Needed: the conducting core of a bench instrument's terminal, 40,000 a year (two per instrument). Heights are from the top of the stand.

- Stand roof: ABS, 2 mm thick, with an 8.4 mm square hole.
- An ABS collar, moulded round the part, stands on the roof up to 5 mm and keys 1.5 mm into the hole.
- Below the roof: washer, spring washer, two M4 nuts and a solder tag, 8.6 mm in all.
- A screw cap with an M6 × 0.75 thread, 8 mm long and 7.6 mm outside, clamps down to a height of 5.8 mm. The cap's top is then at 21 mm.
- Takes a 4 mm plug with an 18 mm pin from above, or a bare 1.2 mm wire under the cap.
- 50 N sideways at the cap's top; 0.5 N·m tightening.
- Contact surfaces must not tarnish indoors.

One piece of brass C360 does everything: it conducts, turns cleanly from bar and takes 5 µm of nickel against tarnish.

The socket is 4 mm across and 19.5 mm deep, so an 18 mm pin goes fully home. Round its lower end, a 6 mm shank is knurled for the collar. The M4 tail ends at -12 mm, 1.4 mm past the stack of nuts.

A shoulder 7.4 mm across, topping out at 5.8 mm, is the anvil for the wire. Above it a 5 mm neck, 1.8 mm tall, is free of thread and has a 1.5 mm cross hole.

Above the roof, that neck is the weak section, with only 0.5 mm of wall round the socket. The 50 N push acts 14.3 mm above the hole: 715 N·mm on a section modulus of about 4.5 mm³ is 160 MPa. Tightening adds about 75 MPa. Half-hard brass yields near 300 MPa.

The model, in CadQuery:

```python
"""Post."""

from math import radians, tan
import cadquery as cq

CAP_Z = 5.8
KEY_H = 1.5
SHOULDER_D, SHOULDER_H = 7.4, 0.8  # the cap's insert clamps a wire on it
SHANK_D = 6
POST_THREAD = 6
POST_TOP = 20.5
POST_NECK_D = 5
POST_NECK_H = 1.8
WIRE_HOLE = 1.5
SOCKET_D, SOCKET_DEEP, SOCKET_BEVEL = 4, 19.5, 0.25  # takes a 4 mm banana plug with a pin of up to 20 mm
TAIL_THREAD = 4
TAIL_END = -12
TAIL_NECK_D = 3
TAIL_NECK_H = 1.5
LEAD_IN = 0.5
NECK_TOP = CAP_Z - SHOULDER_H


def turned(points):
    """A body of revolution about z from (r, z) corners."""
    return cq.Workplane("XZ").polyline(points).close().revolve(360, (0, 0, 0), (0, 1, 0))


r, tail, socket, floor = POST_THREAD / 2, TAIL_THREAD / 2, SOCKET_D / 2, POST_TOP - SOCKET_DEEP
neck, relief = CAP_Z + POST_NECK_H, -KEY_H - TAIL_NECK_H
body = turned([(0, TAIL_END), (tail - LEAD_IN, TAIL_END), (tail, TAIL_END + LEAD_IN), (tail, relief), (TAIL_NECK_D / 2, relief), (TAIL_NECK_D / 2, -KEY_H),
               (SHANK_D / 2, -KEY_H), (SHANK_D / 2, NECK_TOP), (SHOULDER_D / 2, NECK_TOP), (SHOULDER_D / 2, CAP_Z), (POST_NECK_D / 2, CAP_Z), (POST_NECK_D / 2, neck),
               (r, neck), (r, POST_TOP - LEAD_IN), (r - LEAD_IN, POST_TOP), (socket + SOCKET_BEVEL, POST_TOP), (socket, POST_TOP - SOCKET_BEVEL),
               (socket, floor), (0, floor - socket * tan(radians(20)))])
wire_hole = (
    cq.Workplane("XZ", origin=(0, 0, CAP_Z + POST_NECK_H / 2))
    .circle(WIRE_HOLE / 2)
    .extrude(POST_THREAD / 2, both=True)
)
post = body.cut(wire_hole)

result = post
```
